This piece closes the front foot, floor and rear of a desktop mill's box, 350 x 350, and carries its table slide. From the middle of the lower front edge (x right, y back, z up): two 16 mm rods run front to back at x ±80, z 31, between seats 346 apart, with an M6 screw at each end. Their drive mounts behind at x 0, z 31, with a 21.8 spigot and four M3 screws on a 31 square, and pushes with up to 300 N along y; an M5 sensor sits at x 40. Side walls 2 thick end at x ±175, with 30 mm tabs at 90 and 260 along floor and rear. M5 feet are at x ±152, y 23 and 327. An electronics box takes M4 at x ±59.5, z 152 and 263, its board M3 at x ±43, z 147 and 267; cable grommets need holes of 20 at x 12, z 312 and 12 at x 115, z 17. A cable clip sits on an M4 stud pressed in at x 27.5, z 250, and two cable ties 3.6 wide each pass through a pair of slots, at x -70, z 207.5 for cables along x and at x 48, z 110 for cables along z. The front opening starts at z 55; the roof's bend starts at z 361. Metal chips lie inside; 200 are needed a year.

The rods need two seats that face each other, so I fold apron, floor and rear wall from one blank of 304 stainless, 2 mm thick. Only two bends, of 2 mm inside radius, then stand between the seats, and no weld does. Stainless needs no paint, which would creep under the rods' ends and wear off among chips.

The left rod's holes are 6.1 and locate it; the right rod's are 6.6, so that the slide can set that rod parallel. The drive's hole is 22.2 round its 21.8 spigot, which leaves play to line the screw up with its nut.

Notches 30.2 long in floor and rear wall take the side walls' tabs and place them for welding. The apron is 55 high, and the rear wall ends at 360.8, just under the roof's bend. Feet, box and board use threads pressed into plain laser-cut holes, since 2 mm of sheet is too thin to tap well. The outer cut edges are broken by 0.3 for the hands.

The part in CadQuery (millimetres):

```python
"""Base. Apron, floor and rear wall in one piece; the origin is the middle of the lower front edge.
The heights given for axis, box, board, grommets, clip and ties are from the bench, FOOT_H below that edge."""

import cadquery as cq

T = 2  # stainless sheet
BEND_R = 2  # inside radius
BEND = BEND_R + T  # from an outer face to where the flat begins
EDGE_BREAK = 0.3  # brushed onto the cut outlines of the housing's panels; their holes stay square for the clinch parts
CLEAR = {3: 3.4, 4: 4.5, 5: 5.5, 6: 6.6}  # clearance holes
CLINCH = {3: (4.2, 6.3, 1.5), 4: (5.4, 7.9, 2), 5: (6.4, 8.7, 2)}  # self-clinching nuts, hardened for stainless sheet: hole, body, height
STANDOFF_D = 4.2  # self-clinching, M3
WIDTH, DEPTH, HEIGHT = 350, 350, 365
APRON_H = 55
TAB_L, TAB_PLAY, TAB_AT = 30, 0.2, (90, 260)  # tabs that locate the side walls for welding
WALL_H = HEIGHT - BEND - 0.2  # just under the roof's bend
FOOT_H = 20
FOOT_INSET = 23
FEET = [(s * (WIDTH / 2 - FOOT_INSET), y) for y in (FOOT_INSET, DEPTH - FOOT_INSET) for s in (-1, 1)]
ROD_SCREW = 6
ROD_HOLE = {-1: ROD_SCREW + 0.1, 1: CLEAR[ROD_SCREW]}  # close holes locate the left rod; the slide sets the right one in wide holes
Y_ROD_PITCH = 160
NEMA_PITCH = 31
NEMA_PILOT = 22
NEMA_HOLES = [(i * NEMA_PITCH / 2, k * NEMA_PITCH / 2) for i in (-1, 1) for k in (-1, 1)]
PILOT_HOLE = NEMA_PILOT + 0.2
SENSOR_D = 5
Y_AXIS_Z = 51
Y_SENSOR_X = 40
LOW_GROMMET = (12, 8)
LOW_GROMMET_AT = (115, 37)
BOX_SCREWS = [(s * 59.5, z) for z in (172, 283) for s in (-1, 1)]
TIE_SLOT_L, TIE_SLOT_W, TIE_PITCH, X_TIE, Y_TIE = 5.3, 2.3, 10.8, (-70, 227.5), (48, 130)
LOOP_X = 40
LOOP_WALL_Z = 270
P_CLIP_REACH = 12.5
WALL_GROMMET = (20, 15)
WALL_GROMMET_AT = (12, 332)
BOARD_Z = 227
BOARD_HOLES = [(i * 43, k * 60) for i in (-1, 1) for k in (-1, 1)]


def is_cut_edge(edge):
    """Whether an edge of the sheet without holes is on the outline of its faces, not along a bend or across the thickness."""
    c = edge.Center()
    along_bend = edge.Length() > WIDTH - 1 and c.z < APRON_H / 2
    across = min(abs(c.y - T / 2), abs(c.y - (DEPTH - T / 2)), abs(c.z - T / 2)) < 0.1
    return not along_bend and not across


floor = cq.Workplane("XY")
wall = cq.Workplane("XZ", origin=(0, DEPTH, -FOOT_H))  # the rear wall's outer face, heights from the bench

# folded sheet
base = (
    cq.Workplane("YZ", origin=(-WIDTH / 2, 0, 0))
    .moveTo(0, APRON_H)
    .lineTo(0, BEND)
    .tangentArcPoint((BEND, 0), relative=False)
    .lineTo(DEPTH - BEND, 0)
    .tangentArcPoint((DEPTH, BEND), relative=False)
    .lineTo(DEPTH, WALL_H)
    .lineTo(DEPTH - T, WALL_H)
    .lineTo(DEPTH - T, BEND)
    .tangentArcPoint((DEPTH - BEND, T), relative=False)
    .lineTo(BEND, T)
    .tangentArcPoint((T, BEND), relative=False)
    .lineTo(T, APRON_H)
    .close()
    .extrude(WIDTH)
)

# notches for the side walls' tabs
floor_notches = (
    floor.pushPoints([(s * WIDTH / 2, y) for s in (-1, 1) for y in TAB_AT])
    .rect(2 * T, TAB_L + TAB_PLAY)
    .extrude(T)
)
wall_notches = (
    wall.pushPoints([(s * WIDTH / 2, FOOT_H + z) for s in (-1, 1) for z in TAB_AT])
    .rect(2 * T, TAB_L + TAB_PLAY)
    .extrude(T)
)
base = base.cut(floor_notches).cut(wall_notches)
base = base.edges().filter(is_cut_edge).chamfer(EDGE_BREAK)

# rod screws, through apron and rear wall
for side, hole in ROD_HOLE.items():
    base = base.cut(
        cq.Workplane("XZ")
        .pushPoints([(side * Y_ROD_PITCH / 2, Y_AXIS_Z - FOOT_H)])
        .circle(hole / 2)
        .extrude(-DEPTH)
    )

# feet
base = base.cut(floor.pushPoints(FEET).circle(CLINCH[5][0] / 2).extrude(T))

# holes in the rear wall
for points, diameter in (
    ([(0, Y_AXIS_Z)], PILOT_HOLE),
    ([(x, Y_AXIS_Z + y) for x, y in NEMA_HOLES], CLEAR[3]),
    ([(Y_SENSOR_X, Y_AXIS_Z)], CLEAR[SENSOR_D]),
    (BOX_SCREWS, CLINCH[4][0]),
    ([(x, BOARD_Z + y) for x, y in BOARD_HOLES], STANDOFF_D),
    ([WALL_GROMMET_AT], WALL_GROMMET[0]),
    ([LOW_GROMMET_AT], LOW_GROMMET[0]),
    ([(LOOP_X - P_CLIP_REACH, LOOP_WALL_Z)], 4),
):
    base = base.cut(wall.pushPoints(points).circle(diameter / 2).extrude(T))

# tie slots, for a cable that runs along x and one that runs upwards
tie_slots = (
    wall.pushPoints([(X_TIE[0], X_TIE[1] + s * TIE_PITCH / 2) for s in (-1, 1)])
    .rect(TIE_SLOT_L, TIE_SLOT_W)
    .pushPoints([(Y_TIE[0] + s * TIE_PITCH / 2, Y_TIE[1]) for s in (-1, 1)])
    .rect(TIE_SLOT_W, TIE_SLOT_L)
    .extrude(T)
    .edges("|Y")
    .fillet(0.4)
)
base = base.cut(tie_slots)

result = base
```
